- Four of these hold a motor deck parallel to a base's top plate, and keep the two in line.
- Datum: the post's own axis; z = 0 on the top plate's boss. The deck's face is at z = 45.
- Both plates have a recess 6.5 mm in diameter and 2 mm deep on this axis.
- An M4 screw runs through from the deck into a thread in the top plate.
- Sideways load on the deck: about 140 N at the motor's peak, to be doubled for belt pre-tension, shared by the four.
- A wheel's rim turns 5.3 mm from the axis of the nearest posts.
- Dry, inside a closed housing.
- 1,200 a year.

The post is a spacer that also locates, so it is a tube with a spigot at each end. Bright 6061 bar 9 mm across needs no turning on its outside, and leaves 0.8 mm to the wheel's rim. The ends are turned, the bore is 4.5 mm for the M4 screw, and the piece stays bare, as the housing is dry.

Each spigot is 6.46 mm across, so it enters its recess with 0.04 mm of play, and 1.5 mm long, so the shoulder seats before the spigot touches bottom. The shoulders are 45 mm apart; that length sets the deck's parallelism.

At 70 N a post, with both ends held square, the moment is 70 × 22.5 = 1,575 N mm. Over a section modulus of 67 mm³ that is 23.5 MPa, and the deck moves about 0.03 mm. Steel would only add weight.

The model, in CadQuery:

```python
"""Deck post. Its spigots line the deck up with the top plate"""

import cadquery as cq

CLEAR = {2.5: 2.9, 3: 3.4, 4: 4.5, 5: 5.5}
PLAY = 0.04
DECK_POST = 9
DECK_SPIGOT = 6.5
PILOT = 1.5
BALL_BEARINGS = {"608": (8, 22, 7, 12.5), "698": (8, 19, 6, 11.5), "686": (6, 13, 5, 8.2), "685": (5, 11, 5, 6.9), "6800": (10, 19, 5, 12.9)}  # bore, outside, width, inner ring
BEARING_FLOOR = 2
BASE_THICK = 66
BASE_HEAD = "698"
JOINT_LIP = 3
JOINT_WIDTH = 10


def boss_top():
    return JOINT_LIP + JOINT_WIDTH


def head_pad():
    return BALL_BEARINGS[BASE_HEAD][2] + BEARING_FLOOR


def deck_post_long():
    return BASE_THICK - head_pad() - boss_top()


def deck_post_profile():
    """From its upper spigot to its lower; z = 0 is the shoulder on the top plate."""
    r, spigot, long, c = DECK_POST / 2, (DECK_SPIGOT - PLAY) / 2, deck_post_long(), 0.3
    return [(spigot - c, long + PILOT), (spigot, long + PILOT - c), (spigot, long), (r, long), (r, 0), (spigot, 0), (spigot, c - PILOT), (spigot - c, -PILOT)]


profile = deck_post_profile()
post = (
    cq.Workplane("XZ")
    .polyline([*profile, (CLEAR[4] / 2, profile[-1][1]), (CLEAR[4] / 2, profile[0][1])])
    .close()
    .revolve(360, (0, 0, 0), (0, 1, 0))
)

result = post
```
